Between squeezes of a ratchet tube bender, something must stop the loaded rack from running back. The detent does this, until a dowel on the hand lever tips it out. Datum: its pivot, a fixed 6 mm dowel; "ahead" is toward the bend.

- Rack: 12 mm wide, underside 5 mm above the pivot. The face to be held stands 14.6 mm ahead at the underside and is raked 10°; notches are 1.4 mm deep, with backs sloping 40°.
- Holding load: 3 kN, pushing back toward the pivot.
- Leaf spring: 5.5 mm wide, presses up 11 mm ahead, 4.7 mm below the pivot.
- Release: a 4 mm dowel, carried on a 5 mm fin in its middle, comes down about 25 mm ahead. Its underside goes from 5.9 mm below the pivot, at rest, to 9.7 mm; the rack must then be free.
- Two spring fingers pass alongside, 13 mm apart.
- 4,000 a year, greased.

A short strut suits this load: the tooth pushes the tip back along a line about 3 mm above the pivot, which keeps the detent in. One outline and one slot do the whole job, so it is milled from 42CrMo4 bar and hardened.

At 12 mm wide it uses the rack's full width and leaves 0.5 mm to each spring finger. The tip enters the notch by 1.05 mm, short of the sloping back; 3,000/(12 × 1.05) is about 240 MPa on the face, which is raked to lie flat on the tooth. The back falls at 45°, so passing teeth push the detent down.

Two lugs reach 26.6 mm ahead, under the dowel. Their tops lie 6.8 mm below the pivot, 0.9 mm clear of the dowel at rest. The 6.5 mm slot between them lets the fin through and guides the leaf spring. The dowel's last 2.9 mm turns the detent about 6.4°, and the tip then clears the rack by about 0.5 mm. Inside corners have a 2.5 mm radius, and the pivot hole is 6.1 mm.

The part in build123d (millimetres):

```python
"""Detent. Its pivot lies along Z through the origin; ahead is -X, up is +Y. The heights in LEVER_PIN and DETENT_PIN count from the rack's axis."""

from math import radians, tan
from build123d import *

RACK = 12
PITCH = 2.5
TOOTH_RAKE = 10
FIRST_TOOTH, DETENT_TOOTH = 44.9, 14  # from the rack's tip; the tooth that the detent holds
CROSS_PIN_D = 4
FORMER_Y = 74
SOCKET_DEPTH = 18
LEVER_PIN = (116, -14)
DETENT_PIN = (150.5, -11)
LEAN = 22
TRIP = 5
RELEASE = 22
PAWL_SLOPE = 45
MESH, TIP_LAND = 1.05, 0.4  # the tip stops short of the notch's sloping back
DETENT_WIDTH, DETENT_EYE_R, DETENT_HOLE, DETENT_CORNER_R = 12, 4.7, 6.1, 2.5
FORK_GAP, FORK = 6.5, [(-26.6, -9.8), (-15.5, -11.5), (-10, -4.7)]  # end, sole and root of the detent's two lugs, from its pin
TRIP_AT = (9.8, 3)
RACK_Y = FORMER_Y - SOCKET_DEPTH
LEVER_PLACE, LEVER_TRIPS, LEVER_OPEN = (Location((0, *LEVER_PIN), (-LEAN - swing, 0, 0)) for swing in (0, TRIP, RELEASE))
PAWL_TIP, DETENT_TIP = (MESH - RACK / 2 - z for _, z in (LEVER_PIN, DETENT_PIN))
RESTING, TRIPPING = ((place * Pos(0, *TRIP_AT)).position - (0, 0, CROSS_PIN_D / 2) for place in (LEVER_PLACE, LEVER_TRIPS))


def slope(angle):
    return tan(radians(angle))


def detent_outline():
    eye, lug = DETENT_EYE_R, TRIPPING.Z - DETENT_PIN[1]
    tip = RACK_Y + FIRST_TOOTH + DETENT_TOOTH * PITCH + MESH * slope(TOOTH_RAKE) - DETENT_PIN[0]
    heel, throat = (tip + TIP_LAND + (DETENT_TIP - eye) / slope(PAWL_SLOPE), eye), (tip - (DETENT_TIP - lug) * slope(TOOTH_RAKE), lug)
    with BuildSketch() as outline:
        Polygon((0, -eye), (0, eye), heel, (tip + TIP_LAND, DETENT_TIP), (tip, DETENT_TIP), throat, (FORK[0][0], lug), *FORK, align=None)
        Circle(eye)
        fillet([outline.vertices().sort_by_distance((*p, 0))[0] for p in (heel, throat, FORK[-1])], DETENT_CORNER_R)
    return outline.sketch


with BuildPart() as detent:
    with BuildSketch():
        add(detent_outline())
        Circle(DETENT_HOLE / 2, mode=Mode.SUBTRACT)
    extrude(amount=DETENT_WIDTH / 2, both=True)
    with Locations((0, -DETENT_EYE_R)):
        Box(60, 10, FORK_GAP, align=(Align.CENTER, Align.MAX, Align.CENTER), mode=Mode.SUBTRACT)

result = detent.part
```
